Tyre for a 640 g robot car that steers by running its left and right wheels at different speeds, so every turn drags the tyres sideways over a smooth classroom floor.

- Outer diameter 67 mm, which sets the car's speed and height.
- The hub's rim is 25.5 mm wide. It has a seat 52 mm in diameter and 3 mm wide at each edge, and between them a band 54 mm in diameter and 19.5 mm wide.
- The car's deck passes 1.5 mm from the rim's inner edge, so the tyre may not stand out past the rim.
- It carries up to 7 N, and must stay on its rim while dragged sideways.
- It goes on by hand, without glue.
- Four per car, 4,000 a year.

Grip on a smooth floor and fitting by hand both ask for a soft material. I choose TPE, which is injection moulded and needs no curing.

The tyre is a hollow shell with 2.6 mm walls and two beads. Their bore is 50.9 mm on a 52 mm seat, so they are stretched by 2% and hold without glue. The 19.8 mm between them fits over the rim's band, which stops a bead sliding inward in a turn. At 25 mm the tyre stays within the rim's width.

The tread is crowned to a 27 mm radius. It touches mainly in the middle, so a turning car twists a narrow patch instead of the full width.

Four rows of 25 pockets give the tread its edges. They are 0.85 mm deep and leave about 1.6 mm of wall at the thinnest place. Four slides in the mould form them. The hollow is an undercut: the beads stretch by about 21% as the tyre is stripped off its core, which soft TPE allows.

The part in CadQuery (millimetres):

```python
"""Tyre. A hollow shell with two beads, and four rows of pockets in its tread; the origin lies in its middle plane."""

import math
import cadquery as cq

wheel_d = 67
rim_d = 52
tyre_wall = 2.6
tyre_stretch = 1.1
tyre_width = 25
crown_r = 27
shoulder_r = 2.5
crown_seam = (0.6, 0.25)  # width and depth of the line round the tread's middle
tread_count = 25
tread_depth = 0.85
tread_length = 5.4
tread_rows = [(3.5, 5, 0, 2), (10.4, 5.8, 3, 0)]  # distance from the middle, width, degrees ahead, skew


def tyre_section(width, top, corner):
    """A crowned section from the axis out to the radius top, about the tyre's middle plane."""
    side = top - crown_r + math.sqrt(crown_r ** 2 - (width / 2) ** 2)
    return (
        cq.Sketch()
        .segment((0, -width / 2), (side, -width / 2))
        .arc((side, -width / 2), (top, 0), (side, width / 2))
        .segment((side, width / 2), (0, width / 2))
        .close()
        .assemble()
        .vertices(">X")
        .fillet(corner)
    )


pockets = cq.Workplane("XY")
for z, width, ahead, skew in tread_rows:
    normal = cq.Vector(math.sqrt(crown_r ** 2 - z ** 2), 0, z).normalized()
    origin = cq.Vector(wheel_d / 2 - crown_r, 0, 0) + normal * (crown_r - tread_depth)
    pocket = (
        cq.Workplane(cq.Plane(origin, (0, 1, 0), normal))
        .polyline([
            ((-tread_length - skew) / 2, -width / 2),
            ((tread_length - skew) / 2, -width / 2),
            ((tread_length + skew) / 2, width / 2),
            ((skew - tread_length) / 2, width / 2),
        ])
        .close()
        .extrude(2 * tread_depth)
        .rotate((0, 0, 0), (0, 0, 1), ahead)
    )
    pockets = pockets.union(pocket)
pockets = pockets.mirror("XY", union=True)

tyre = cq.Workplane("XZ").placeSketch(tyre_section(tyre_width, wheel_d / 2, shoulder_r)).revolve()
cavity = (
    cq.Workplane("XZ")
    .placeSketch(tyre_section(tyre_width - 2 * tyre_wall, wheel_d / 2 - tyre_wall, 0.8))
    .revolve()
)
bore = cq.Workplane("XY").circle((rim_d - tyre_stretch) / 2).extrude(tyre_width, both=True)

width, depth = crown_seam
seam = (
    cq.Workplane("XZ")
    .polyline([
        (wheel_d / 2 - depth, 0),
        (wheel_d / 2 + depth, -width),
        (wheel_d / 2 + depth, width),
    ])
    .close()
    .revolve(360, (0, 0, 0), (0, 1, 0))
)
tread = (
    cq.Workplane("XY")
    .polarArray(0, 0, 360, tread_count)
    .eachpoint(lambda loc: pockets.val().moved(loc))
)

result = tyre.cut(cavity).cut(bore).cut(seam).cut(tread)
```
